A crawler's battery tray needs a support that also ties the two sides of the frame together behind the middle. With y to the rear from the vehicle's centre and z from the tray's underside, the frame's inner faces stand at x = ±28.5. M2.5 screws come through them at y = 20 and 57, z = -3.4, and reach 5 mm past the face. The tray has five M2.5 screws, at (0, 19), (±18, 55) and (±18, 67), each reaching 5.5 mm below its underside. A battery strap 18 mm wide and 1.4 mm thick crosses under the tray, centred at y = 38 and reaching out to x = ±22. It bears 9 N centred at y = 77, over rough ground. The gearbox beneath comes up to z = -8.5. One goes into each of 400 trucks a year.

The load sits behind the last frame screw, so the support is levered as well as pressed down. Taking moments, the rear pair carries 9 × 57 / 37 = 14 N and the front pair is lifted with 5 N. These are small forces, so weight can come out.

It is milled from 6061-T6 plate, 7 mm thick: enough for full threads under the tray's screws and for side screws at mid-height, while clearing the gearbox by 1.5 mm.

In plan it is a U. A front bar 25 mm long joins the two sides and holds them 57 mm apart. Arms 5 mm wide run back along the frame and end in wider feet, reaching in to x = ±14, where the four rear tray screws land. The middle is left open, which lets the strap pass with 1.5 mm to spare at each arm, and a 44 by 12 mm slot lightens the front bar.

The side holes are blind, with 5.8 mm of thread for the 5 mm of screw.

CAD program (build123d, mm):

```python
"""Tray carrier. Here z is measured from the ground: the tray's underside, the brief's z = 0, is at z = 150."""

from build123d import *

X, Y, Z = Vector(1, 0, 0), Vector(0, 1, 0), Vector(0, 0, 1)
PITCH = {1.6: 0.35, 2: 0.4, 2.5: 0.45, 3: 0.5, 4: 0.7}
WING_Z = 143
TAB_IN = 28.5
WING_SCREW_Y = (20, 57)
WING_SCREW_Z = 146.6
RAIL_TOP = 150
RAIL_IN = 23.5
CARRIER_SHAPE = [(TAB_IN, 0, 2), (TAB_IN, 72, 2), (14, 72, 2), (14, 51, 2), (RAIL_IN, 51, 2), (RAIL_IN, 25, 2)]
TRAY_SCREWS = [(0, 19), (18, 55), (-18, 55), (18, 67), (-18, 67)]


def top_at(z):
    return Plane.XY.offset(z)


def along(origin, z, x=None):
    """A place whose z and x lie along the given directions."""
    z = Vector(z).normalized()
    x = Vector(x) if x is not None else X if abs(z.X) < 0.9 else Y
    return Location(Plane(Vector(origin), x_dir=(x - z * x.dot(z)).normalized(), z_dir=z))


def flipped(points):
    return [(-p[0], *p[1:]) for p in points]


def both(half):
    """A whole outline from the half at positive u."""
    return half + [p for p in flipped(half)[::-1] if p[0]]


def outline(plane, points):
    """A flat face through corners (u, v) or (u, v, radius)."""
    if sum(a[0] * b[1] - a[1] * b[0] for a, b in zip(points, points[1:] + points[:1])) < 0:
        points = points[::-1]
    with BuildSketch() as face:
        Polygon(*[p[:2] for p in points], align=None)
        for u, v, radius in (p for p in points if len(p) > 2):
            fillet(face.vertices().sort_by_distance((u, v, 0))[0], radius)
    return plane * face.sketch


def panel(plane, u, v, radius=0):
    """A rectangle between the two u and the two v."""
    return outline(plane, [(a, b, radius) if radius else (a, b) for a, b in ((u[0], v[0]), (u[1], v[0]), (u[1], v[1]), (u[0], v[1]))])


def cut(sketch, depth, **how):
    extrude(sketch, depth, mode=Mode.SUBTRACT, **how)


def drill(points, way, d, depth):
    with Locations(*[along(p, way) for p in points]):
        Cylinder(d / 2, depth, align=(Align.CENTER, Align.CENTER, Align.MIN), mode=Mode.SUBTRACT)


def tap(points, way, d, depth):
    """A blind thread, with its core hole three pitches deeper."""
    drill(points, way, d, depth)
    drill(points, way, d - PITCH[d], depth + 3 * PITCH[d])


with BuildPart() as carrier:
    extrude(outline(top_at(WING_Z), both(CARRIER_SHAPE)), RAIL_TOP - WING_Z)
    cut(panel(top_at(WING_Z), (-22, 22), (3, 15), 3), RAIL_TOP - WING_Z)
    drill([(x, y, WING_Z) for x, y in TRAY_SCREWS], Z, 2.5, RAIL_TOP - WING_Z)
    for side in (1, -1):
        tap([(side * TAB_IN, y, WING_SCREW_Z) for y in WING_SCREW_Y], -X * side, 2.5, 5.8)

result = carrier.part
```
